In a two-stage ejector cartridge this nozzle catches a 0.95 mm air jet, draws in the first stage's suction air and carries a rubber flap valve. From its seam with the cartridge body, a bore narrowing from 3.8 to 3.7 mm runs 9 mm toward the exhaust; on the inlet side two latches, 4 mm apart at the seam and 4.08 mm at the catch, have windows 1.2 mm wide that catch at 4.2 mm, and a drive nozzle presses in with a 2.68 mm plug, its 5 mm flange at 5.1 mm and its tip at 1.5 mm. The valve's sleeve is 2.8 mm inside, with a 2 mm bead centred 2.6 mm into that bore, two wedges 1.2 mm wide and 0.6 mm high pointing toward the seam from 2 mm, at 90 degrees to flaps and latches, and 0.3 mm thick flap tips at 8.2 mm that must not reach the jet; 3,000 a year.

PA6, injection moulded: two slides form the bore, and one of them makes both the drive nozzle's socket and the mouth below it, so the jet enters on centre.

The socket is 2.6 mm for a 0.08 mm press fit. Two 1.8 mm suction ports open between the latches. The mouth narrows from 2 to 1.4 mm, and draft then widens the bore to 1.55 mm at the tip.

The tube runs 0.3 mm past the flaps. At 2.4 mm round, tapering to 2.3 mm, it stops them after about 0.4 mm of lift and keeps them out of the jet. A 2.3 mm groove behind a 2.7 mm ridge holds the valve's bead, and two notches with 0.1 mm of play clock it.

A 3.84 mm plug fits tightly in the body. Flats 3.9 mm apart guide the latches, and their lugs, 4.7 mm across, catch 0.31 mm a side.

The part in build123d (millimetres):

```python
"""Second nozzle. z runs toward the inlet, and the seam with the cartridge body lies at z = 17."""

import math
from build123d import *

CORE_DRAFT, ROOT_R = 0.5, 0.2  # moulded bores and inside corners
CARTRIDGE_D = 5
BODY_SEAM = 17
VALVE_ROOM_D = 3.8
PORT_D = 1.8
FIRST_PORT_Z = 18.8
CATCH, CATCH_LAND, CATCH_RAMP, CATCH_PLAY = 0.35, 0.1, 0.7, 0.1
LATCH_GAP = 4
WINDOW_Z = 21.2
SECOND_END, SECOND_TIP, SECOND_TUBE_D, SECOND_TIP_D = 22.1, 8.5, 2.4, 2.3
TAPER_FROM = 11.5  # from here on, tube and flaps grow thinner and make room for the lift
SECOND_PLUG_D, SECOND_PLUG_Z, SOCKET_LEAD = 3.84, 15, 0.15
SECOND_FLATS, LUG_W = 3.9, 0.8  # the latches slide along the flats, which turn the flaps to the ports in the cartridge body
BEAD_GROOVE_D, RIDGE_D, RIDGE_Z, RIDGE_LAND, RIDGE_RAMP = 2.3, 2.7, 13.8, 0.2, 0.6
DRIVE_SOCKET_D, DRIVE_SOCKET_Z, FIRST_ROOM_Z = 2.6, 19.4, 17.7
SECOND_MOUTH_D, SECOND_THROAT_D, SECOND_THROAT_Z = 2, 1.4, 16.9
VALVE_RING_T = 0.5
KEY_W, KEY_TIP_W, KEY_H, KEY_PLAY = 1.2, 0.6, 0.6, 0.1  # two wedges find their notches in the second nozzle


def drafted(d, length):
    """A cored bore's diameter that much nearer its mouth."""
    return d + 2 * length * math.tan(math.radians(CORE_DRAFT))


def half_section(outline):
    """The sketch that a round piece is revolved from: corners (diameter, z), or (diameter, z, radius) where rounded."""
    with BuildSketch(Plane.XZ) as section:
        corners = [(p[0] / 2, p[1]) for p in outline]
        area = sum(a[0] * b[1] - b[0] * a[1] for a, b in zip(corners, corners[1:] + corners[:1]))
        Polygon(*(corners if area > 0 else corners[::-1]), align=None)
        for d, z, radius in (p for p in outline if len(p) == 3):
            fillet(section.vertices().sort_by_distance((d / 2, z, 0))[0], radius)
    return section.sketch


def both_sides(plane, outline):
    """A sketch on that upright plane, from one half of its outline: corners (width, z) from one end to the other."""
    with BuildSketch(plane) as section:
        corners = [(w / 2, z) for w, z in sorted(outline, key=lambda corner: corner[1])]
        Polygon(*corners, *((-u, z) for u, z in reversed(corners)), align=None)
    return section.sketch


def second_bore():
    """From the inlet end to the tip: socket, first suction room, mouth, mixing throat."""
    return [(DRIVE_SOCKET_D + 2 * SOCKET_LEAD, SECOND_END), (DRIVE_SOCKET_D, SECOND_END - SOCKET_LEAD), (DRIVE_SOCKET_D, DRIVE_SOCKET_Z),
            (drafted(DRIVE_SOCKET_D, FIRST_ROOM_Z - DRIVE_SOCKET_Z), FIRST_ROOM_Z, ROOT_R), (SECOND_MOUTH_D, FIRST_ROOM_Z),
            (SECOND_THROAT_D, SECOND_THROAT_Z), (drafted(SECOND_THROAT_D, SECOND_THROAT_Z - SECOND_TIP), SECOND_TIP)]


def wedge(play=0):
    """Outline of the valve's keys, or of their notches."""
    return both_sides(Plane.YZ, [(KEY_W + 2 * play, SECOND_PLUG_Z), (KEY_TIP_W + 2 * play, SECOND_PLUG_Z + KEY_H + play)])


section = half_section([
    (SECOND_TIP_D - 2 * SOCKET_LEAD, SECOND_TIP), (SECOND_TIP_D, SECOND_TIP + 2 * SOCKET_LEAD), (SECOND_TUBE_D, TAPER_FROM),
    (SECOND_TUBE_D, RIDGE_Z - RIDGE_LAND - RIDGE_RAMP), (RIDGE_D, RIDGE_Z - RIDGE_LAND), (RIDGE_D, RIDGE_Z), (BEAD_GROOVE_D, RIDGE_Z), (BEAD_GROOVE_D, SECOND_PLUG_Z, ROOT_R),
    (SECOND_PLUG_D - 2 * SOCKET_LEAD, SECOND_PLUG_Z), (SECOND_PLUG_D, SECOND_PLUG_Z + SOCKET_LEAD),
    (SECOND_PLUG_D, BODY_SEAM), (CARTRIDGE_D, BODY_SEAM), (CARTRIDGE_D, SECOND_END), *second_bore()])
ledge, crest = WINDOW_Z - CATCH_PLAY, LATCH_GAP + 2 * CATCH
lugs = both_sides(Plane.YZ, [(SECOND_FLATS, ledge - CATCH_LAND - CATCH_RAMP), (crest, ledge - CATCH_LAND), (crest, ledge)])
notch, notch_floor = wedge(KEY_PLAY), VALVE_ROOM_D / 2 - VALVE_RING_T - 2 * KEY_PLAY
with BuildPart() as nozzle:
    extrude(lugs, LUG_W / 2, both=True)
    Box(CARTRIDGE_D, SECOND_FLATS, 2 * SECOND_END, mode=Mode.SUBTRACT)
    with BuildPart():
        revolve(section)
        Box(2 * CARTRIDGE_D, SECOND_FLATS, 4 * SECOND_END, mode=Mode.INTERSECT)
    with Locations((0, 0, FIRST_PORT_Z)):  # the first ports lie between the latches
        Cylinder(PORT_D / 2, 2 * CARTRIDGE_D, rotation=(0, 90, 0), mode=Mode.SUBTRACT)
    for side in (1, -1):
        extrude(Pos(side * notch_floor, 0, 0) * notch, CARTRIDGE_D, dir=(side, 0, 0), mode=Mode.SUBTRACT)

result = nozzle.part
```
